On a dispenser whose dose is set by turning a dial, this ring shows the setting in a window and keeps two leaf springs from dropping out of the dial. With the dial's lower edge as zero and up as positive, it sits on a hub that widens from 45.9 mm at -7 mm to 46.2 mm at +3 mm, turns with a key about 5° wide that reaches down to +0.5 mm opposite the zero mark, has the springs just above +3 mm at 23.2 to 25.4 mm radius, and runs in a chamber that widens from 51.2 mm across at its floor, at -13 mm, to 51.5 mm at +3 mm. The window spans -9.1 to -1.5 mm, each half millilitre more is 5° of turn clockwise, seen from above, and marks are wanted at zero and from 5 to 30 mL; it carries only the springs' weight, indoors, and 10,000 are made a year.

Since the load is trifling, a press fit holds the ring. Its bore is 0.2 mm smaller than the hub in diameter, a stretch of about 0.4%, which PP bears. A keyway 5.4° wide fixes the zero mark's place.

The ring runs from -12.5 to +3 mm. Its top face closes the spring pockets, and its lower part fills the window's height. The outside grows from 50.4 to 50.9 mm. The press fit adds up to 0.2 mm to that, which leaves about 0.2 mm or more all round to the chamber.

The marks are V-grooves 0.25 mm deep: one at zero and one for each half millilitre from 5 to 30 mL, 52 in all. Those at zero and at every 5 mL are 2.5 mm longer. All run out at the lower edge, so the mould's cavity forms them in a straight pull without slides.

The ring has no figures. They must be printed on, because the long marks all look alike.

The part in CadQuery (millimetres):

```python
"""Scale ring. Shows in the window: a tick for each step from 5 mL, a long one for zero and for every 5 mL."""

from math import radians, tan
import cadquery as cq

DRAFT = 0.5
DOSE_MIN, DOSE_MAX, DOSE_STEP = 5, 30, 0.5  # mL
CLICK = 5  # degrees of the ring for one step
CLICKS = round(DOSE_MAX / DOSE_STEP)
HOUSING_SEEN = 165
WINDOW_Z = 159.7
HUB_R = 23.2
HUB_Z = -8
SCALE_R, SCALE_FROM, SCALE_TO, SCALE_TIGHT, KEY_ARC, KEY_H = 25.3, -12.5, 3, 0.2, 6, 2.5


def revolved(points, start=0, arc=360):
    """An outline of (r, z) turned about Z through arc degrees from start."""
    body = cq.Workplane("XZ").polyline(points).close().revolve(arc, (0, 0, 0), (0, 1, 0))
    return body.rotate((0, 0, 0), (0, 0, 1), start)


def sector(r0, r1, z0, z1, start=0, arc=360):
    return revolved([(r0, z0), (r1, z0), (r1, z1), (r0, z1)], start, arc)


def vee(r, z0, z1, width, depth, lean=0):
    """A V-groove on +X with its root at r, opening outward (inward if depth is negative); lean moves its top outward."""
    outline = cq.Wire.makePolygon(
        [cq.Vector(r, 0, z0), cq.Vector(r + 1.1 * depth, -0.55 * width, z0), cq.Vector(r + 1.1 * depth, 0.55 * width, z0)],
        close=True,
    )
    height = z1 - z0
    return cq.Solid.extrudeLinear(outline, [], cq.Vector(height * tan(radians(lean)), 0, height))


window, foot_r, bore_r = WINDOW_Z - HOUSING_SEEN, SCALE_R - 0.1, HUB_R - SCALE_TIGHT / 2
ring = revolved([
    (HUB_R - 0.1, SCALE_FROM),
    (foot_r, SCALE_FROM),
    (SCALE_R + 0.15, SCALE_TO),
    (bore_r - 0.1, SCALE_TO),
    (bore_r - 0.25, HUB_Z + 1),
])
ticks = [vee(foot_r - 0.25, SCALE_FROM, window + end, 0.8, 0.3, lean=2 * DRAFT) for end in (-1.5, 1)]
ring = ring.cut(cq.Compound.makeCompound([
    ticks[k % 10 == 0].rotate(cq.Vector(0, 0, 0), cq.Vector(0, 0, 1), k * CLICK)
    for k in (0, *range(round(DOSE_MIN / DOSE_STEP), CLICKS + 1))
]))
ring = ring.cut(sector(HUB_R - 1, SCALE_R + 1, SCALE_TO - KEY_H - 0.2, SCALE_TO, 180 - KEY_ARC / 2 + 0.3, KEY_ARC - 0.6))  # keyway

result = ring
```
